Two bolts on a toy safe's door need something fixed to catch on, and the shut door needs something to rest against. That is this part.

Measure from the centre of the door's front face; "back" is into the safe.
- Side wall: inner face 58.9 mm left, free for fixing from 7 mm back.
- Door frame: rear surface 0.5 mm back, opening edge 46.7 mm left.
- Door: free edge 45.5 mm left, its flange ending 4.0 mm back.
- Upper bolt: a disc of 25 mm radius, centred 23 mm left and 18 mm up, front face 5.56 mm back. A flat 18 mm from its centre must pass when the dial is on its number.
- Lower bolt: a tongue 16 mm wide, centred 22 mm down, reaching 47 mm left, front face also 5.56 mm back.

Either bolt may pull forward with 39 N. Painted, 0.08 mm a face. We build 200,000 a year.

One stepped strip can do both jobs, so I stamp it from 0.76 mm DC01 with three bends.

From the wall inward there is a flange with 12 mm on the wall for spot welds, a strip lying against the frame's back, a step at the opening's edge, and a lip. The frame takes the forward pull directly, which spares the welds.

The lip's front is 4.0 mm back, where the door's flange lands, and its rear is 4.76 mm back, leaving 0.8 mm to both bolts. It ends 42.5 mm left. That puts 3 mm behind the door, 5.5 mm under the disc's round edge and 4.5 mm under the tongue, while the disc's flat clears by 1.5 mm.

The tongue is the harder load: 39 N × 4.58 mm, to the middle of the step, over a section 16 mm wide gives 116 MPa, below the 140 MPa I count on. A length of 80 mm, centred on the door, covers both contacts. The lip's corners are rounded to 2 mm for small hands.

The model, in CadQuery:

```python
"""Strike."""

import cadquery as cq

WIDTH = 120
DEPTH = 100
CAP_DEPTH = 20
RIM_H = 3
SHELL_T, BEND_R = 0.5, 0.5
CAP_LAP, CAP_PLAY = 10, 0.1  # the door frame's skirt is spot-welded over the outside of the side wall, with this lap and play
MID_Y = DEPTH / 2 - RIM_H
WRAP_DEPTH = DEPTH - 2 * (CAP_DEPTH - CAP_LAP)
WALL = 2 * SHELL_T + CAP_PLAY
WALL_X = WIDTH / 2 - WALL
DOOR_W = 91
DOOR_GAP = 1.2
FLANGE = 4
BRACKET_T, WELD_LAP = 0.76, 12  # the flange lies on the side wall over this width
STRIKE_L, STRIKE_X, STRIKE_R = 80, -42.5, 2
flange_x, land_y = WALL_X - BRACKET_T / 2, SHELL_T + BRACKET_T / 2
web_x, lip_y = DOOR_W / 2 + DOOR_GAP + BRACKET_T / 2, FLANGE + BRACKET_T / 2
flange_end = MID_Y - WRAP_DEPTH / 2 + WELD_LAP
half_t = BRACKET_T / 2

# The strip's section with sharp corners
strike = (
    cq.Workplane("XY")
    .polyline(
        [
            (-flange_x - half_t, flange_end),
            (-flange_x - half_t, land_y - half_t),
            (-web_x + half_t, land_y - half_t),
            (-web_x + half_t, lip_y - half_t),
            (STRIKE_X, lip_y - half_t),
            (STRIKE_X, lip_y + half_t),
            (-web_x - half_t, lip_y + half_t),
            (-web_x - half_t, land_y + half_t),
            (-flange_x + half_t, land_y + half_t),
            (-flange_x + half_t, flange_end),
        ]
    )
    .close()
    .extrude(STRIKE_L / 2, both=True)
)

# Each bend: its corner on the middle line, and the step from there to its inside corner
BENDS = [
    (-flange_x, land_y, half_t, half_t),
    (-web_x, land_y, -half_t, half_t),
    (-web_x, lip_y, half_t, -half_t),
]
for x, y, dx, dy in BENDS:
    inside = cq.selectors.NearestToPointSelector((x + dx, y + dy, 0))
    outside = cq.selectors.NearestToPointSelector((x - dx, y - dy, 0))
    strike = strike.edges("|Z").edges(inside).fillet(BEND_R)
    strike = strike.edges("|Z").edges(outside).fillet(BEND_R + BRACKET_T)

strike = strike.faces(">X").edges("|Y").fillet(STRIKE_R)

result = strike
```
